A 15 mm building block has grooves but no stud. This piece gives one end face a stud, so that another block can slide on.

Datum: centre of the end face, axes along the block's sides.
- Seat in the PA6 block: a bore 3.0 mm across and 8.5 deep, and two crossed slots along the face's diagonals, each 11.1 long, 1.3 wide and 1 deep.
- Grooves to fit: mouth 3.0, round channel 4.0 centred 2.1 under the face; some have a flat floor 2.75 deep.
- Must enter a groove along either side direction and hold by friction.
- Carries 0.4 N along the groove from the support wheel, and the twisting and pulling of pupils.
- Fitted once at the factory and never removed.
- 45,000 a year, for dry classrooms.

The stud has to slide for years, while the shank must never come out. Acetal suits both: it runs well against PA6 and is hard enough for small barbs.

The stud is 4.1 mm across, 0.1 tight in the channel, on a 2.9 neck. It is undercut on all four sides, so it enters either way. Its height of 2.6 clears the shallow groove floor by 0.15.

The shank is 3 mm thick and 6.5 long. Three barbs stand 0.1 proud of it, ramped toward the tip and flat toward the stud, so they go in easily and bite when pulled. Friction on a 3 mm shank would resist twisting poorly. Four wings, 11 mm tip to tip, lie in the crossed slots and take the twist 5.5 mm out.

It is injection moulded, gated at the shank's tip, where the bore's 2 mm of spare depth hides the mark.

CAD program (build123d, mm):

```python
"""Tenon insert."""

from functools import cache
from build123d import *

GRID = 15
DRAFT = 0.5
LEAD_IN = 0.3
GROOVE_D, GROOVE_DEPTH = 4, 2.1      # round channel, and its centre under the face
TENON_GRIP = 0.1            # interference in the groove
TENON_NECK, TENON_H = 2.9, 2.6
INSERT_BORE, INSERT_L, INSERT_BARB = 3, 6.5, 0.1
WING_W, WING_L, WING_H = 1.2, 11, 1
X = Vector(1, 0, 0)
Z = Vector(0, 0, 1)


def oblong(x0, x1, y0, y1, r=0):
    with BuildSketch() as sk:
        with Locations(((x0 + x1) / 2, (y0 + y1) / 2)):
            RectangleRounded(abs(x1 - x0), abs(y1 - y0), r) if r else Rectangle(abs(x1 - x0), abs(y1 - y0))
    return sk.sketch


def outline(*points):
    with BuildSketch() as sk:
        with BuildLine():
            Polyline(*points, close=True)
        make_face()
    return sk.sketch


def drafted(sketch, start, *ends, angle=DRAFT, on=Plane.XY):
    """The sketch at height start, drawn to each end and narrowing by the angle on the way."""
    with BuildPart() as p:
        for end in ends:
            way = Z if end > start else -Z
            for face in sketch.faces():
                solid = Solid.extrude(Pos(0, 0, start) * face, (0, 0, end - start))
                if angle:
                    solid = solid.draft([f for f in solid.faces() if abs(f.normal_at().Z) < 0.5], Plane((0, 0, start), z_dir=way), angle)
                add(solid)
    return on * p.part


def prism(sketch, start, end, on=Plane.XY):
    return drafted(sketch, start, end, angle=0, on=on)


def turned(*points):
    """A profile of (radius, height) points, revolved about Z."""
    with BuildPart() as p:
        revolve(Plane.XZ * outline(*points), Axis.Z)
    return p.part


def on_face(point, normal, along):
    """Where a groove or tenon sits: its Y points out of the face, its Z along the slide."""
    return Location(Plane(point, normal.cross(along), along))


@cache
def tenon_profile():
    with BuildSketch() as sk:
        with Locations((0, GROOVE_DEPTH)):
            Circle((GROOVE_D + TENON_GRIP) / 2)
        add(oblong(-TENON_NECK / 2, TENON_NECK / 2, -0.3, GROOVE_DEPTH))
        add(oblong(-GROOVE_D, GROOVE_D, TENON_H, GRID), mode=Mode.SUBTRACT)
    return sk.sketch


@cache
def tenon():
    """Undercut on all four sides, so that it slides into a groove either way."""
    with BuildPart() as p:
        extrude(tenon_profile(), GROOVE_D, both=True)
        extrude(tenon_profile().rotate(Axis.Y, 90), GROOVE_D, both=True, mode=Mode.INTERSECT)
    return p.part


def wings(play=0):
    with BuildSketch() as sk:
        Rectangle(WING_L + play, WING_W + play)
        Rectangle(WING_W + play, WING_L + play)
    return sk.sketch


@cache
def make_tenon_insert():
    """Three barbs bite into the block; four wings lie in its end face and keep the tenon square.
    X and Y run along the wings, so they stand at 45 degrees to the block's sides."""
    r = INSERT_BORE / 2
    barbs = [point for z in (-2.4, -3.7, -5) for point in ((r - 0.15, z), (r + INSERT_BARB, z), (r + INSERT_BARB, z - 0.4))]
    with BuildPart() as p:
        add(Rot(0, 0, 45) * on_face((0, 0, 0), Z, X) * tenon())
        split(bisect_by=Plane.XY, keep=Keep.TOP)
        add(prism(wings(), -WING_H, 0))
        add(turned((0, 0), (r, 0), (r, -2), *barbs, (r - LEAD_IN, -INSERT_L), (0, -INSERT_L)))
    return p.part


result = make_tenon_insert()
```
